- Holds up the outer end of a simulator's right-hand screen, which otherwise hangs on a thin splice plate.
- Datum: centre of a vertical foot plate on the cockpit's side, parallel to the direction of travel. The plate is 92 long and 36 high, with two screws 68 apart that must stay reachable.
- Upper end: the centre of a vertical lug face, 36 wide and 30 high, lies 726 mm outboard, 242 rearward and 255 above the datum. In plan the lug squarely faces the foot.
- The brace is joined permanently to both, and comes off with the screen.
- Load: about 950 N of push or pull along its length, from three times the screen's weight.
- It is in guests' view, indoors.
- Needed: 120 a year.

Between the two given points the brace is √(726² + 242² + 255²) = 807 mm long and climbs at 18°. A straight tube is enough, because the load runs along it.

I take 25 × 25 × 2 mm S235 tube. Its Euler load with pinned ends is about 48 kN and its yield load about 41 kN, against 950 N, so strength does not set the size. The section fits both joints: cut at this slope it is 26 mm high on the 30 mm lug, and 28.5 mm on the 36 mm plate, where the compound cut skews it, and it leaves the two foot screws free.

Both end faces are vertical planes, so the tube sits flat on lug and plate for welding. The upper cut is tilted one way only, since the lug faces the foot. The lower cut is compound, about 18° in plan and in slope, and needs a saw that tilts both ways or a jig.

It is welded to the wing's lug and its foot plate, then coated with them.

The model, in CadQuery:

```python
"""Right brace, lying along its own z. Origin: the middle of its lower end, on the centre of the foot plate; z runs up the brace to the lug, x is level and points forward."""

import cadquery as cq

FRAME_HALF = 230
PLATE_T = 2
BRACE, BRACE_FOOT, BRACE_HEAD = 25, (-672, 960), 620
BRACE_LUG = (36, 30, 6)  # the brace ends on a lug, not in a long mitre
BRACE_PLATE = (92, 36, 6)
SCREEN_X, SCREEN_Z, SCREEN_PITCH, SCREEN_TURN = -705, 1250, 814, 30
SCREEN_BEAM_W = 80
SCREEN_BEAM_H = 20

Y = cq.Vector(0, 1, 0)
WING = (
    cq.Location((SCREEN_X, SCREEN_PITCH / 2, SCREEN_Z))
    * cq.Location((0, 0, 0), (0, 0, 1), -SCREEN_TURN)
    * cq.Location((0, SCREEN_PITCH / 2, 0))
)


def point(frame, x, y, z):
    return (frame * cq.Location((x, y, z))).toTuple()[0]


# From the plate on the side plate up to the lug under the wing of the screen beam
foot = cq.Vector(BRACE_FOOT[0], FRAME_HALF + PLATE_T + BRACE_PLATE[2], BRACE_FOOT[1])
head = cq.Vector(*point(WING, -SCREEN_BEAM_W / 2, BRACE_HEAD - SCREEN_PITCH / 2, -SCREEN_BEAM_H - BRACE_LUG[1] / 2))
way = head - foot
length = way.Length
level = cq.Vector(way.x, way.y, 0).normalized()
across = cq.Vector(-level.y, level.x, 0)

# The normals of the end faces, seen along the brace
frame = cq.Plane(origin=(0, 0, 0), xDir=across, normal=way)
start = frame.toLocalCoords(Y)
end = frame.toLocalCoords(level)

w, h, wall, r = BRACE, BRACE, 2, 3


def bar(width, height, radius):
    """A round-cornered bar, overlong at both ends."""
    return (
        cq.Workplane("XY", origin=(0, 0, -2 * w))
        .rect(width, height)
        .extrude(length + 4 * w)
        .edges("|Z")
        .fillet(radius)
    )


below = cq.Workplane(cq.Plane(origin=(0, 0, 0), normal=start)).rect(8 * w, 8 * w).extrude(-4 * w)
above = cq.Workplane(cq.Plane(origin=(0, 0, length), normal=end)).rect(8 * w, 8 * w).extrude(4 * w)

result = bar(w, h, r).cut(bar(w - 2 * wall, h - 2 * wall, r - wall)).cut(below).cut(above)
```
